Cables run through the middle of a robot joint, inside a motor shaft that spins at 3,030 rpm. A part that turns slowly with the joint's output must keep them off the shaft, and must carry an encoder ring at the far end. Datum: its seat's floor in the output flange, z toward the encoder, mm.

- Output flange: seat 15.02 across, from z = 0 to 3, open to a 13 mm way for the cables.
- Motor shaft: 18 bore, all along.
- A ball bearing, 15 × 21 × 4, supports the far end from z = 87 to 91.
- The encoder ring has a 15 mm bore from z = 92 to 98.5, the last 2 mm of it with an M15 × 0.5 thread, and a lip that stops on the part's end. It comes off for service.
- The largest plug to pass measures 10.2 × 5.2.
- The load is only the ring and the cables' drag.
- 200 a year.

The plug's diagonal is 11.5 mm, and the bearing's bore is 15 mm. A tube of 13 mm bore and 14.99 mm outside fits between them, with 1 mm of wall and 1.5 mm of air to the spinning shaft.

It is 98.5 mm long and turned from 6061, which is light and threads cleanly. One outside diameter serves flange, bearing and encoder pilot, so it is a single cut from end to end and the bearing slides on from either side. The wall is thin, so the last cuts must be light.

The front end is bonded into its 3 mm seat. That is short, but the far bearing takes the side loads and the joint only has to turn an encoder ring. At the back the last 3 mm carry the M15 × 0.5 thread. The fine pitch leaves about 0.7 mm of wall under it. Both ends are chamfered 0.25 mm.

The part in FreeCAD (millimetres):

```python
"""Elbow cable tube. Here z = 0 is the joint's output seam; the floor of the tube's seat, the brief's datum, lies at z = -9.5."""

import FreeCAD as App
import Part
from FreeCAD import Vector

EDGE = 0.5  # lead-in chamfer of turned edges
FINE = 0.02  # half of it comes off the tube's outside, so that the bearing slides on
SEAM = 0.5
PILOT = 2
WAVE_SPRING = 1.5
BRAKE_FLANGE = 3
BEARING_LIP = 1.5
BRAKE_PILOT = 1.5

post_l = 22

# z runs from the output seam to the cap
band = 9.5
gear_l = (8.5, 15, 2.5)  # circular spline, bearing, hat flange
bearing = (25, 37, 7)  # bore, outside, width
tail_bearing = (15, 21, 4)  # bore, outside, width; the cable tube runs in it
stator = (70, 51, 10, 5)  # outside, bore, stack, end winding
tube_bore = 13

spigot_end = -SEAM - band - EDGE
spline_z = -SEAM - PILOT
ring_z = spline_z + gear_l[0] + 0.5
hat_z = ring_z + gear_l[1]
plate_z = hat_z + gear_l[2]
front_z = plate_z + 1 + WAVE_SPRING
stator_z = front_z + bearing[2] + 0.5 + stator[3]
wall_z = stator_z + stator[2] + stator[3] + 1.5  # the motor cup's floor
rear_z = wall_z + BEARING_LIP
hub_z = rear_z + bearing[2]
brake_z = hub_z + BRAKE_PILOT
board_z = brake_z + BRAKE_FLANGE + post_l
tube_start = spigot_end + 1
tube_end = board_z - 1.5
tube_d = tail_bearing[0]


def ring(inner, outer, z, length, edge):
    base = Vector(0, 0, z)
    part = Part.makeCylinder(outer / 2, length, base).cut(Part.makeCylinder(inner / 2, length, base))
    return part.makeChamfer(edge, [e for e in part.Edges if isinstance(e.Curve, Part.Circle)])


result = ring(tube_bore, tube_d - FINE / 2, tube_start, tube_end - tube_start, 0.25)
Part.show(result)
```
